Operators want to watch a picking robot from the side, so each side wall of its enclosure gets a fixed window; that makes 100 panes a year.

The opening is 945 mm wide and 847 mm high, between aluminium bars with a slot all round that faces into the opening. The slot is 8.2 mm wide and 12.5 mm deep. The frame is built round the pane, and a rubber U-section, chosen to suit your pane, fills the rest of the slot.

The robot handles 4 kg steel stampings and swings them round its vertical axis at up to 8 m/s. If it loses one, the pane must stop it and stay in its frame. The shop has oil mist and runs at 5 to 40 °C.

A lost stamping brings ½ × 4 × 8² = 128 J, often corner first. Glass could shatter and acrylic crack, but polycarbonate dents and stretches. I use 6 mm sheet with a hard coat on both faces, which leaves about 1 mm of rubber on each face in the slot. The impact itself still has to be tested, and on the coated sheet, because a crack in the hard coat can run on into the polycarbonate.

Bare polycarbonate doesn't meet the need for long in this shop: oil mist can craze it and make it brittle, and then it may no longer stop a stamping. The hard coat keeps the mist off both faces. Routing leaves the edges bare, so I buy only a sheet that its maker confirms for the shop's oil with its edges cut. The rubber U-section covers these edges; I ask its designer for a rubber that withstands the oil and doesn't attack polycarbonate, which rules out EPDM, as that swells in mineral oil. A pane must be replaced once it is crazed or deeply scratched, and at the latest when the maker's stated service life is over.

The pane reaches 10.4 mm into the slot on every side, so it measures 965.8 × 867.8 mm. To slip out at one edge it would have to bow by more than 50 mm.

Polycarbonate grows more than the aluminium round it: 47 × 10⁻⁶ × 966 × 35 K = 1.6 mm over the width, or 0.8 mm at each edge. About 2 mm of slot remains behind the edge, where the rubber gives way.

The outline is routed from flat sheet, with 8 mm cut off each corner. There are no holes from which a crack could start.

The model, in OpenSCAD:

```openscad
// Window pane.

$fn = 96;

GRID = 45;  // the profile system's module
SILL_LOW = 1125;
LINTEL_LOW = 2062;
STILE_Y = [1080, 1575];  // middles of the side walls' uprights
PANE_T = 6;  // polycarbonate with a hard coat on both faces
PANE_TUCK = 10.4;  // the rubber behind a pane's edge takes its growth
WALL_STILE = LINTEL_LOW - SILL_LOW - 2 * GRID;
WINDOW_PANE = [STILE_Y[0] - 3 * GRID, WALL_STILE];  // the opening
NOTCH = 8;  // what is cut off each corner

// Reaches into the slots, with its corners cut off.
module pane_outline(w, h, notch, tuck) {
    hull() {
        square([w + 2 * tuck - 2 * notch, h + 2 * tuck], center = true);
        square([w + 2 * tuck, h + 2 * tuck - 2 * notch], center = true);
    }
}

linear_extrude(height = PANE_T, center = true)
    pane_outline(WINDOW_PANE[0], WINDOW_PANE[1], NOTCH, PANE_TUCK);
```
